Between a quadcopter's sliding battery and the circuit board above it, something must keep solder pins off the soft cell. Measure from the bay's floor, at the craft's middle, y to the rear. The cell is 25 wide and 8 high, reaches from y -17.6 to 25.4 and may swell in the middle. Four posts of 3 mm diameter stand at (±16, ±17.5) with their tops at z 8.9, and take 1.4 x 12 screws from above. The board, with holes over the posts, has its underside at z 15. Below it must lie a plug 6.4 wide and 3.6 high at x 8.8, and two soldered 1.3 mm leads, 3 mm apart about x -8.8, that get pulled at every battery change. The same part must shut in the battery door's 2 mm hinge pins, which lie in open-topped cradles at y 26.3, x ±8 to ±11, with the cradles' tops at z -2.3. Yearly need: 100,000.

One ABS moulding can do all of these jobs and needs no screws of its own, since the board's four screws pass through it into the posts.

The plate is 0.9 mm thick and smooth below, so that the cell slides. Two ramped lands stand 0.4 mm down near the cell's edges and limit its play to 0.5 mm there, while the middle keeps 0.9 mm to swell. Four spacers, 5.2 mm tall, carry the board and make the room for plug and leads.

On top, two ribs 6.7 mm apart form a trough for the plug. A comb with two 1.1 mm slots grips the leads and takes the pull off their solder joints. Slots just as wide as the leads, 1.3 mm, would have nothing to pinch them with; these squeeze each lead by 0.2 mm.

From the rear corners two struts slope down and back to toes 1.2 mm thick, which close the hinge cradles. The mould parts in the plate, and its upper half reaches down between the struts to the tops of the toes, so no slide is needed.

The part in build123d (millimetres):

```python
"""Battery cover. The bay's smooth roof. The flight board stands on its four spacers, and the battery's leads and plug lie between the two.

Heights here count from 56 mm below the bay's floor.
"""

import math
from build123d import *

WALL = 0.9
RIB = 0.9
BAY_X = 13.1
BAY_REAR = 20
BAY_ROOF = 64.9
BOARD_SCREW = (1.4, 12)
CLEAR = 0.25
DOOR_TONGUE = 16
HINGE_Y = 26.3
HINGE_Z = 52.6
PIN_D = 2
CRADLE_Z = HINGE_Z + PIN_D / 2 + 0.1
STRUT_HEAD, STRUT_FOOT, STRUT_W, STRUT_TOE = BAY_REAR + 0.3, HINGE_Y - 2.1, 4.2, 1.2  # the cover's struts: front edge at top and foot, width, toe
CELL_W = 25
PLUG_AT = (8.8, 15)
PLUG_PITCH = 3
PLUG_W = 6.4
SOCKET_L = 10
BATTERY_WIRE, COMB_Y = 1.3, 11
BOARD_W = 38
BOARD_Z = 71
BOARD_HOLE = (16, 17.5)
BATTERY_PADS = (-8.8, 16.5, 0)


def post(d, z0, z1, at=((0, 0),), draft=0.9, mode=Mode.ADD):
    """Round posts or cored holes, d across at z1 and wider toward z0."""
    height = abs(z1 - z0)
    with Locations(*[Location((x, y, z0), (0 if z1 > z0 else 180, 0, 0)) for x, y in at]):
        if draft:
            Cone(d / 2 + height * math.tan(math.radians(draft)), d / 2, height, align=UP, mode=mode)
        else:
            Cylinder(d / 2, height, align=UP, mode=mode)


def slab(length, width, z0, z1, at=((0, 0),), draft=0.6, mode=Mode.ADD):
    """Ribs, blocks or windows, length by width at z1 and wider toward z0. A third number in a place turns it."""
    grow = 2 * abs(z1 - z0) * math.tan(math.radians(draft))
    ends = [Wire.make_rect(length + more, width + more, Plane.XY.offset(z)) for more, z in ((grow, z0), (0, z1))]
    with Locations(*[Location((x, y, 0), turn[0] if turn else 0) for x, y, *turn in at]):
        add(Solid.make_loft(ends, ruled=True), mode=mode)


def pair(x, y):
    return [(x, y), (-x, y)]


def corners(x, y):
    return [(x, y), (-x, y), (-x, -y), (x, -y)]


UP = (Align.CENTER, Align.CENTER, Align.MIN)
CUT = Mode.SUBTRACT


def cover_leg():
    """A strut from the cover's rear corner down to the toe that shuts a door pin in its cradle."""
    top, toe, lean = BAY_ROOF + WALL, CRADLE_Z + STRUT_TOE, 0.14
    with BuildPart() as leg:
        with BuildSketch(Plane.XZ.offset(-HINGE_Y)):
            Polygon((DOOR_TONGUE / 2 + 0.4, CRADLE_Z), (BAY_X + WALL, CRADLE_Z), (BAY_X + WALL + lean, BAY_ROOF), (BOARD_HOLE[0], BAY_ROOF), (BOARD_HOLE[0], top),
                    (BAY_X + lean, top), (BAY_X, toe), (DOOR_TONGUE / 2 + 0.4, toe), align=None)
        extrude(amount=10, both=True)
        with BuildSketch(Plane.YZ):
            Polygon((STRUT_FOOT, CRADLE_Z), (STRUT_FOOT + STRUT_W, CRADLE_Z), (STRUT_FOOT + STRUT_W, toe), (STRUT_HEAD + STRUT_W, BAY_ROOF), (STRUT_HEAD + STRUT_W, top),
                    (STRUT_HEAD - 1, top), (STRUT_HEAD - 1, BAY_ROOF), (STRUT_HEAD, BAY_ROOF), (STRUT_FOOT, toe), align=None)
        extrude(amount=BOARD_W, mode=Mode.INTERSECT)
    return leg.part


def pin_places(x, y, turn, poles, pitch):
    offsets = [(k - (poles - 1) / 2) * pitch for k in range(poles)]
    return [(x + d * math.cos(math.radians(turn)), y + d * math.sin(math.radians(turn))) for d in offsets]


top, eye, length = BAY_ROOF + WALL, 5, BOARD_HOLE[1] + 2.5 + BAY_REAR + 0.2
with BuildPart() as cover:
    slab(2 * (BAY_X + WALL), length, BAY_ROOF, top, [(0, BAY_REAR + 0.2 - length / 2)], draft=0)
    chamfer(cover.edges().group_by(Axis.Y)[-1].sort_by(Axis.Z)[0], 0.45)
    slab(1, length - 7, BAY_ROOF + 0.1, BAY_ROOF - 0.4, pair(CELL_W / 2 - 2.8, 0), draft=60)  # ramped lands hold the cell's edges down; its middle may swell
    post(eye, BAY_ROOF - 0.8, top, corners(*BOARD_HOLE), draft=0)
    post(3.7, top, BOARD_Z, corners(*BOARD_HOLE))
    add(cover_leg())
    add(mirror(cover_leg(), Plane.YZ, mode=Mode.PRIVATE))
    slab(RIB, SOCKET_L + 3, top, top + 2, [(PLUG_AT[0] + way * (PLUG_W + RIB + 0.3) / 2, PLUG_AT[1] - 3) for way in (1, -1)])  # the plug's trough
    slab(2 * PLUG_PITCH + 1.2, 1.6, top, top + 2.6, [(BATTERY_PADS[0], COMB_Y)])  # the comb takes the pull off the soldered leads
    slab(BATTERY_WIRE - 0.2, 3, top + 3, top, [(x, COMB_Y) for x, _ in pin_places(*BATTERY_PADS, 2, PLUG_PITCH)], draft=0, mode=CUT)  # narrower than the leads, to grip them
    post(3.15, BAY_ROOF - 1, BAY_ROOF, corners(*BOARD_HOLE), draft=8, mode=CUT)
    post(BOARD_SCREW[0] + CLEAR, BOARD_Z + 1, BAY_ROOF - 1, corners(*BOARD_HOLE), draft=0.7, mode=CUT)

result = cover.part
```
